The shaft carries everything that turns in a servo motor. Datum: mounting face, plus toward the tip; positions in mm.
- Output: 35 h6, tip at +79, 73 usable; key 10 x 8 x 63; M12 thread, 25 deep.
- Seal for a 40 shaft, +3.5 to -3.5.
- Front bearing, bore 40, -6 to -24, fixed both ways.
- Rotor core with end rings, -35.96 to -92.04: bore 47.93, pressed on from the rear; its sheets have a tongue 9.9 wide and 2.5 high.
- Brake hub, bore 35, -96 to -120, key 10 x 8 x 22, held by a circlip.
- Rear bearing, bore 30, -130 to -146.
- Encoder: taper 1:10, 12 across at -162, 18 long; M4 screw.
- Loads: 1,176 N across at +42.5, 490 N along, 28.65 N m reversing, 3,000 rpm.
- Coolant at the output end.
- 6,000 a year.

Assembly sets the order of diameters. From a 52 mm collar the shaft steps down to the rear through 48, 35, 30 and 20 mm to the taper, so core, hub, bearing and encoder each pass the smaller seats. The front bearing goes on from the other end, against the same collar, and a circlip holds it.

Strength isn't critical. The front circlip groove leaves 37.5 mm, and 1,176 N at 48.5 mm bends it to about 11 MPa before the notch effect. C45 is ample, and its seal track can be hardened.

The part is turned from bar, then ground between 60 degree centres in its two tapped ends. Ground shoulders have undercuts 0.2 mm deep, where the wheel runs out. The output and hub keyways share one floor height and width. The core's keyway is 3 mm deep, leaves 0.5 mm under the tongue, and is open at the rear so that the sheets can slide on.

CAD program (CadQuery, mm):

```python
"""Shaft."""

import math
import cadquery as cq

SHAFT_D = 34.99
SHAFT_TIP = 79
SHAFT_USABLE = 73
KEY_H = 8
KEYWAY_DEPTH = 5
KEYWAY_L = 63
KEYWAY_W = 9.98  # N9: the keys are a tight fit
END_THREAD, END_THREAD_L = 12, 25
TOOL_R = 0.4  # root of turned shoulders
UNDERCUT_W, UNDERCUT_DEPTH, UNDERCUT_RAMP = 2, 0.2, 15  # DIN 509 E 0.4 x 0.2, at each ground shoulder
PITCH = {3: 0.5, 4: 0.7, 5: 0.8, 8: 1.25, 12: 1.75}
TAP_DRILL = {3: 2.5, 4: 3.3, 5: 4.2, 8: 6.8, 12: 10.2}
TAP_DEPTH = {"keeper": 10.5, "body": 19, "brake": 8.8, "cover": 7.2, "small": 7, "earth": 8.3, "encoder": 10}
STACK_FRONT_Z = -39
CORE_SEAT = 48
CORE_KEYWAY_DEPTH = 3
RING_T = 3.04
COLLAR_D = 52
FRONT_BEARING, FRONT_BEARING_Z = (40, 80, 18), -24  # 6208; its rear face
REAR_BEARING, REAR_BEARING_Z = (30, 62, 16), -146  # 6206; its rear face
BEARING_PRESS = 0.01
FRONT_CLIP = (37.5, 1.75, 1.85, 6, 4.4, 5.6)  # DIN 471 40: groove, thickness, slot, lug, back, gap
HUB_CLIP = (33, 1.5, 1.6, 5.6, 3.9, 5)  # DIN 471 35
HUB_Z = -120
HUB_L = 24
HUB_SEAT = 35
HUB_KEY_L = 22
NECK_D, TAPER_D, TAPER_Z, TAPER_L, TAPER = 20, 12, -162, 18, 1 / 10
SHAFT_END_Z = TAPER_Z - TAPER_L
CENTRE_MOUTH = {END_THREAD: 12.6, 4: 5.5}  # 60 degree centres in both tapped ends


def lean(depth, draft):
    return depth * math.tan(math.radians(draft))


def turned(points):
    """A closed outline of (radius, z) points, revolved about Z."""
    return cq.Workplane("XZ").polyline(points).close().revolve(360, (0, 0, 0), (0, 1, 0))


def drill_depth(size, depth):
    return round(depth + 1.6 * PITCH[size], 1)


def tapped(size, depth):
    """A blind tapped hole with its centre and its 140 degree drill point, from z = 0 down."""
    mouth, drill, bottom = CENTRE_MOUTH[size] / 2, TAP_DRILL[size] / 2, drill_depth(size, depth)
    return turned([
        (0, 0), (mouth, 0), (size / 2, -(mouth - size / 2) / lean(1, 30)), (size / 2, -depth),
        (drill, -depth), (drill, -bottom), (0, -bottom - lean(drill, 20)),
    ])


BEARING_FLOOR_Z = FRONT_BEARING_Z + FRONT_BEARING[2]
JOURNAL_D, REAR_JOURNAL_D = FRONT_BEARING[0] + BEARING_PRESS, REAR_BEARING[0] + BEARING_PRESS
SHOULDER_Z = SHAFT_TIP - SHAFT_USABLE
COLLAR_Z = STACK_FRONT_Z + RING_T
CORE_END_Z = HUB_Z + HUB_L
REAR_SHOULDER_Z = REAR_BEARING_Z + REAR_BEARING[2]
HUB_JOURNAL_D = HUB_SEAT - 0.02
NECK_END_Z = REAR_BEARING_Z - 2
SHAFT_FRONT = [
    (SHAFT_D / 2 - 1, SHAFT_TIP), (SHAFT_D / 2, SHAFT_TIP - 1), (SHAFT_D / 2, SHOULDER_Z),
    (JOURNAL_D / 2 - 1, SHOULDER_Z), (JOURNAL_D / 2, SHOULDER_Z - 1.7), (JOURNAL_D / 2, FRONT_BEARING_Z),
    (COLLAR_D / 2 - 0.5, FRONT_BEARING_Z), (COLLAR_D / 2, FRONT_BEARING_Z - 0.5),
]
SHAFT_REAR = [
    ((TAPER_D - TAPER * TAPER_L) / 2 - 0.5, SHAFT_END_Z),
    ((TAPER_D - TAPER * (TAPER_L - 0.5)) / 2, SHAFT_END_Z + 0.5), (TAPER_D / 2, TAPER_Z),
    (NECK_D / 2 - 0.5, TAPER_Z), (NECK_D / 2, TAPER_Z + 0.5), (NECK_D / 2, NECK_END_Z),
    (REAR_JOURNAL_D / 2 - 0.6, NECK_END_Z), (REAR_JOURNAL_D / 2, REAR_BEARING_Z - 0.5), (REAR_JOURNAL_D / 2, REAR_SHOULDER_Z),
    (HUB_JOURNAL_D / 2 - 0.5, REAR_SHOULDER_Z), (HUB_JOURNAL_D / 2, REAR_SHOULDER_Z + 0.5), (HUB_JOURNAL_D / 2, CORE_END_Z),
    (CORE_SEAT / 2 - 0.6, CORE_END_Z), (CORE_SEAT / 2, CORE_END_Z + 2), (CORE_SEAT / 2, COLLAR_Z),
    (COLLAR_D / 2 - 0.3, COLLAR_Z), (COLLAR_D / 2, COLLAR_Z + 0.3),
]
CLIP_GROOVES = [(FRONT_CLIP[0], BEARING_FLOOR_Z, FRONT_CLIP[2]), (HUB_CLIP[0], HUB_Z - HUB_CLIP[2], HUB_CLIP[2])]  # diameter, rear flank, width
HUB_KEY_Z = HUB_Z + HUB_L / 2
KEYWAY_FLOOR, CORE_KEYWAY_FLOOR = HUB_SEAT / 2 - KEYWAY_DEPTH, CORE_SEAT / 2 - CORE_KEYWAY_DEPTH
CORE_KEYWAY = (CORE_END_Z, COLLAR_Z + 1)  # centres of its ends: open at the rear, and running out in the collar
FRONT_SEATS = [SHAFT_FRONT[k:k + 2] for k in (1, 4)]
REAR_SEATS = [SHAFT_REAR[k:k + 2] for k in (1, 7, 10, 13)]


def undercut(seat):
    """The wheel's run-out at a seat's shoulder, from above the seat down its ramp and up the shoulder."""
    (_, end), (radius, shoulder) = seat
    way, floor, rise = math.copysign(1, end - shoulder), radius - UNDERCUT_DEPTH, 2 * UNDERCUT_DEPTH
    foot = UNDERCUT_W - UNDERCUT_DEPTH / lean(1, UNDERCUT_RAMP)
    return (
        cq.Workplane("XZ")
        .moveTo(floor + rise, shoulder + way * (foot + rise / lean(1, UNDERCUT_RAMP)))
        .lineTo(floor, shoulder + way * foot)
        .lineTo(floor, shoulder + way * TOOL_R)
        .tangentArcPoint((floor + TOOL_R, shoulder), relative=False)
        .lineTo(radius + 1, shoulder)
        .close()
        .revolve(360, (0, 0, 0), (0, 1, 0))
    )


def keyway(floor, z, length):
    """A round-ended keyway cutter, centred at z, from its floor outwards."""
    plane = cq.Plane(origin=(0, floor, z), xDir=(0, 0, 1), normal=(0, 1, 0))
    return cq.Workplane(plane).slot2D(length, KEYWAY_W).extrude(KEY_H)


shaft = turned([(0, SHAFT_TIP), *SHAFT_FRONT, *SHAFT_REAR[::-1], (0, SHAFT_END_Z)])
shaft = (
    shaft.edges("%CIRCLE")
    .filter(lambda e: abs(e.radius() - NECK_D / 2) < 1e-4 and abs(e.Center().z - NECK_END_Z) < 1e-4)
    .fillet(TOOL_R)
)

for seat in FRONT_SEATS + REAR_SEATS:
    shaft = shaft.cut(undercut(seat))

for size, flank, width in CLIP_GROOVES:
    shaft = shaft.cut(
        cq.Workplane("XY", origin=(0, 0, flank)).circle(COLLAR_D / 2).circle(size / 2).extrude(width)
    )

shaft = shaft.cut(tapped(END_THREAD, END_THREAD_L).translate((0, 0, SHAFT_TIP)))
shaft = shaft.cut(
    tapped(4, TAP_DEPTH["encoder"]).rotate((0, 0, 0), (1, 0, 0), 180).translate((0, 0, SHAFT_END_Z))
)

shaft = shaft.cut(keyway(KEYWAY_FLOOR, SHAFT_TIP, 2 * KEYWAY_L))
shaft = shaft.cut(keyway(KEYWAY_FLOOR, HUB_KEY_Z, HUB_KEY_L))
shaft = shaft.cut(keyway(CORE_KEYWAY_FLOOR, sum(CORE_KEYWAY) / 2, CORE_KEYWAY[1] - CORE_KEYWAY[0] + KEYWAY_W))

result = shaft
```
